Each finger of a small gripper swings 90° on one pin, 60 times a minute, carried by two bronze bushes of 4 mm bore and 4 mm length whose centres lie 2.7 mm above and below mid-plane. The pin sits in both cheeks of an aluminium body 26 mm thick, split by a 10.1 mm slot; its 4 mm hole enters from the top face and ends on a floor 25 mm down, 3.8 mm wide over the last 0.5 mm, with a 2.5 mm hole beyond for a drift. An M3 set screw with a flat point reaches it from the side, 9 mm below mid-plane, the load is about 470 N when one finger takes the whole pull, nothing may stand above the top face, and 2,000 are used a year.

At 470 N each bush puts 235 N on the pin, 2.35 mm from the nearest cheek. That is 552 N mm, or about 90 MPa in a 3.97 mm pin, so wear decides the material and not strength. Stainless 420 can be hardened and ground centreless, and resists rust in the open slot.

The pin is 24 mm long. Standing on its floor, it ends 1 mm below the top face.

The set screw presses into a neck, 3.4 mm across and 3 mm wide. Any mark it leaves stays below the ground surface, so the pin can still be driven out.

Both ends are alike, each with a neck and a taper to 3.2 mm, so the fitter can't put it in the wrong way up. The taper finds the bushes on the way down, and clears the narrower end of the hole.

The part in build123d (millimetres):

```python
"""Pivot pin."""

from build123d import *

PIVOT_D = 4
LOCK_Z = -9
RUN = 0.03
PIN_L, PIN_CENTRE_D = 24, 2
PIN_D = PIVOT_D - RUN
PIN_TIP_D, PIN_LEAD_L = 3.2, 0.8  # taper that finds the bushes
PIN_NECK_D, PIN_NECK_W = 3.4, 3  # seat of the set screw

with BuildPart() as pin:
    with BuildSketch(Plane.XZ):
        Polygon((0, 0), (PIN_D / 2, 0), (PIN_D / 2, PIN_L / 2 - PIN_LEAD_L), (PIN_TIP_D / 2, PIN_L / 2),
                (PIN_CENTRE_D / 2, PIN_L / 2), (0, (PIN_L - PIN_CENTRE_D) / 2), align=None)
        with Locations((PIN_NECK_D / 2, -LOCK_Z)):
            Rectangle(PIN_D, PIN_NECK_W, align=(Align.MIN, Align.CENTER), mode=Mode.SUBTRACT)
        mirror(about=Plane.XZ)
    revolve(axis=Axis.Z)

result = pin.part
```
